A car's oil cooler is a stack of alternating oil and coolant layers, and this piece forms the floor and rim of each coolant layer: ten to a cooler, 1.5 million a year. Layers repeat every 2.8 mm on a footprint of 106 x 72 mm with 12 mm corners; the oil layers' pieces will take over the rim form chosen here. From the centre, oil passes at (-37, 22) and (37, 3) and must not meet the coolant, which enters and leaves at (37, -21) and (-37, -6); all ports are 11 mm. A folded fin, 2.2 mm high, fills the middle 48 x 65 mm. Oil stands at 3 bar, water-glycol at 2 bar.

At this number the plate must come from one press line and seal without added parts, so it is a tray of 0.6 mm brazing sheet whose cladding melts into every joint.

- **Rim:** 6 mm high, flared by asin(0.6/2.8) = 12.4°. At that angle trays stacked 2.8 mm apart touch flank to flank. The rims overlap by 3.2 mm, of which the bend at the next tray's foot takes 1.4 mm; that leaves about 1.8 mm of touching flank for the braze, three times the sheet.
- **Oil collars:** round both oil ports the floor rises 2.2 mm to meet the next tray, which leads oil through the coolant layer. Their flanks slope 35°, so the sheet draws gently, and they stop just short of the fin.
- **Coolant ports:** plain 11 mm holes in the floor.
- **Dimples:** two small ones, at (41, 25.5) and (-33.5, -25), prop the next tray in corners beyond the fin.

The fin, brazed to both floors, ties them together against the pressure.

CAD program (build123d, mm):

```python
"""Water plate."""

import math
from functools import cache
from build123d import *

AXIS = (0, 0)
COOLER_LENGTH, COOLER_WIDTH, COOLER_CORNER = 106, 72, 12
COOLER_SHEET = 0.6
COOLER_PITCH = 2.8
COOLER_RIM = 6
COOLER_PORT_D = 11
COOLER_COLLAR_R = 8.5
WATER_PORTS = [(37, -21), (-37, -6)]
OIL_PORTS = [(-37, 22), (37, 3)]  # in and out
OIL_DIMPLES, WATER_DIMPLES, DIMPLE_R = [(35, 21), (-41, -26)], [(41, 25.5), (-33.5, -25)], 1.5


def outline(corners):
    """A face through corners (x, y), or (x, y, radius) where they are rounded."""
    points, runs, edges = [Vector(c[0], c[1]) for c in corners], [], []
    for k, (corner, point) in enumerate(zip(corners, points)):
        radius = corner[2] if len(corner) > 2 else 0
        if not radius:
            runs.append([point])
            continue
        back, on = (points[k - 1] - point).normalized(), (points[(k + 1) % len(points)] - point).normalized()
        half = math.acos(back.dot(on)) / 2
        reach, rise = radius / math.tan(half), radius / math.sin(half) - radius
        runs.append([point + back * reach, point + (back + on).normalized() * rise, point + on * reach])
    for run, following in zip(runs, runs[1:] + runs[:1]):
        if len(run) == 3:
            edges.append(Edge.make_three_point_arc(*run))
        edges.append(Edge.make_line(run[-1], following[0]))
    return Face(Wire(edges))


def disc(radius, at=AXIS):
    return Face(Wire.make_circle(radius, Plane(origin=(*at, 0))))


def oblong(length, width, radius=0, at=AXIS):
    return outline([(x, y, radius) for x, y in corners_of((length, width), at)])


def corners_of(size, at=AXIS):
    return [(at[0] + i * size[0] / 2, at[1] + j * size[1] / 2) for i, j in ((-1, -1), (1, -1), (1, 1), (-1, 1))]


def prism(face, foot, tip, draft=0, edge=0, true_at=None):
    """A face drawn from level foot to level tip. It narrows toward the tip by draft, where its edge may be rounded,
    and has the face's size at the tip, or at level true_at."""
    way = Vector(0, 0, math.copysign(1, tip - foot))
    solid = Solid.extrude(face.translate((0, 0, foot)), (0, 0, tip - foot))
    if draft:
        sides = solid.faces().filter_by(Plane.XY, reverse=True)
        solid = solid.draft(sides, Plane((0, 0, tip if true_at is None else true_at), z_dir=way), draft)
    if edge:
        solid = solid.fillet(edge, solid.faces().filter_by(Plane.XY).sort_by(Axis((0, 0, 0), way))[-1].edges())
    return solid


def listed(*items):
    return [one for item in items for one in (item if isinstance(item, list) else [item])]


def pocket(faces, mouth, floor, draft=0, edge=0, on=Plane.XY):
    """Pockets that have the faces' size at their mouth."""
    return [prism(face, mouth, floor, draft, edge, true_at=mouth).move(on.location) for face in listed(faces)]


def holes(places, diameter, mouth, floor, on=Plane.XY):
    return pocket([disc(diameter / 2, place) for place in places], mouth, floor, on=on)


def turned(profile, at=AXIS):
    """Corners (radius, z) or (radius, z, fillet), revolved about an axis along z."""
    section = Plane(origin=(*at, 0), x_dir=(1, 0, 0), z_dir=(0, -1, 0)) * outline(profile)
    return Solid.revolve(section, 360, Axis((*at, 0), (0, 0, 1)))


def join(*features):
    add(listed(*features))


def cut(*features):
    add(listed(*features), mode=Mode.SUBTRACT)


def cooler_outline(grow=0):
    return oblong(COOLER_LENGTH + 2 * grow, COOLER_WIDTH + 2 * grow, COOLER_CORNER + grow)


@cache
def cooler_tray(for_oil, rim=COOLER_RIM):
    """It nests in the one below. Collars lead the other fluid through it to the next tray; dimples prop that tray beyond the fin."""
    sheet, bend = COOLER_SHEET, 2 * COOLER_SHEET
    flare, slope = math.asin(sheet / COOLER_PITCH), math.radians(35)
    shift, flank = sheet * math.tan(slope / 2), (COOLER_PITCH - sheet) / math.tan(slope)
    collars, dimples = (WATER_PORTS, OIL_DIMPLES) if for_oil else (OIL_PORTS, WATER_DIMPLES)
    with BuildPart() as tray:
        join(prism(cooler_outline(), rim, 0, math.degrees(flare), bend + sheet))
        cut(prism(cooler_outline(), rim, sheet, math.degrees(flare), bend, true_at=COOLER_PITCH))
        for places, top_r in ((collars, COOLER_COLLAR_R), (dimples, DIMPLE_R)):
            foot_r = top_r + flank
            above = [(0, COOLER_PITCH), (top_r, COOLER_PITCH, bend + sheet), (foot_r, sheet, bend), (foot_r + 1, sheet), (foot_r + 1, 0), (0, 0)]
            beneath = [(0, COOLER_PITCH - sheet), (top_r - shift, COOLER_PITCH - sheet, bend), (foot_r - shift, 0, bend + sheet),
                       (foot_r + 1, 0), (foot_r + 1, -1), (0, -1)]
            join([turned(above, place) for place in places])
            cut([turned(beneath, place) for place in places])
    return tray.part


@cache
def make_cooler_plate(for_oil):
    with BuildPart() as plate:
        add(cooler_tray(for_oil))
        cut(holes(WATER_PORTS + OIL_PORTS, COOLER_PORT_D, 0, COOLER_PITCH))
    return plate.part


result = make_cooler_plate(False)
```
